A guard panel of about 22 kg has to hang on its frame by itself while a fitter puts in or takes out its bolts. Design the hook for the places where, seen from the panel, the outside of the machine is on the left.

Datum is the axis of the panel's M8 bolt, which passes through the hook's place.
- The post behind is 45 mm wide, with a vertical 10 mm T-slot on the bolt's line.
- The gap between post and panel is 5.5 mm.
- The panel carries a stud 30 mm above the bolt. Its head is 20 mm in diameter and 5 mm thick, and lies in that gap.
- The panel comes off up and then to the left. It can rise 12 mm at most.

Four hooks share the panel; allow for two carrying it, 110 N each. We need 40 a year.

The gap decides the form: a flat plate 5 mm thick, in the same plane as the stud's head. It also fills the gap under the panel's bolt to within 0.5 mm, so tightening hardly bends the frame.

A cradle 20.5 mm wide takes the head, its floor 20 mm above the bolt so that the stud rests at 30. On the left a lip rises 8 mm. The panel clears it with 4 mm of its 12 mm lift to spare. The lip's outer side slopes, to lead the stud in. On the right the plate rises 30 mm above the floor as a back stop, so the panel can't be pushed too far.

Two countersunk M5 screws, 25 and 50 mm below the bolt, hold the plate in the post's slot. They stay when the panel goes, and their heads lie below the face. The bolt has a 9 mm hole.

Laser-cut 6061-T6, tumbled, needs no tool at this number.

The part in FreeCAD (millimetres):

```python
"""Left hook plate."""

import FreeCAD as App
import Part
from FreeCAD import Vector

Z = Vector(0, 0, 1)
HALF = 22.5
HOOK, HOOK_LIP, HOOK_BOLTS, STUD_HEAD, STUD_RISE = 5, 8, (-25, -50), 20, 30
CLEAR = {5: 5.5, 8: 9}


def through(points, thickness, d, sink=0):
    holes = []
    for x, y in points:
        depth = (sink - d) / 2 if sink else 0
        hole = Part.makeCylinder(d / 2, thickness - depth, Vector(x, y, 0))
        if sink:
            hole = hole.fuse(Part.makeCone(d / 2, sink / 2, depth, Vector(x, y, thickness - depth)))
        holes.append(hole)
    return holes


HOOK_HOLES = through([(0, 0)], HOOK, CLEAR[8]) + through([(0, y) for y in HOOK_BOLTS], HOOK, CLEAR[5], sink=11.3)
hand = -1

edge, cradle, floor, foot = HALF - 0.5, STUD_HEAD / 2 + 0.25, STUD_RISE - STUD_HEAD / 2, HOOK_BOLTS[-1] - 12
points = [(-edge, foot), (edge, foot), (edge, floor), (cradle + 5, floor + HOOK_LIP), (cradle, floor + HOOK_LIP), (cradle, floor),
          (-cradle, floor), (-cradle, STUD_RISE + STUD_HEAD), (-edge, STUD_RISE + STUD_HEAD)]
outline = Part.makePolygon([Vector(hand * x, y, 0) for x, y in points + points[:1]])
part = Part.Face(outline).extrude(Z * HOOK)
part = part.makeFillet(2, [e for e in part.Edges if e.BoundBox.ZLength > HOOK / 2])
for hole in HOOK_HOLES:
    part = part.cut(hole)

result = part
Part.show(result)
```
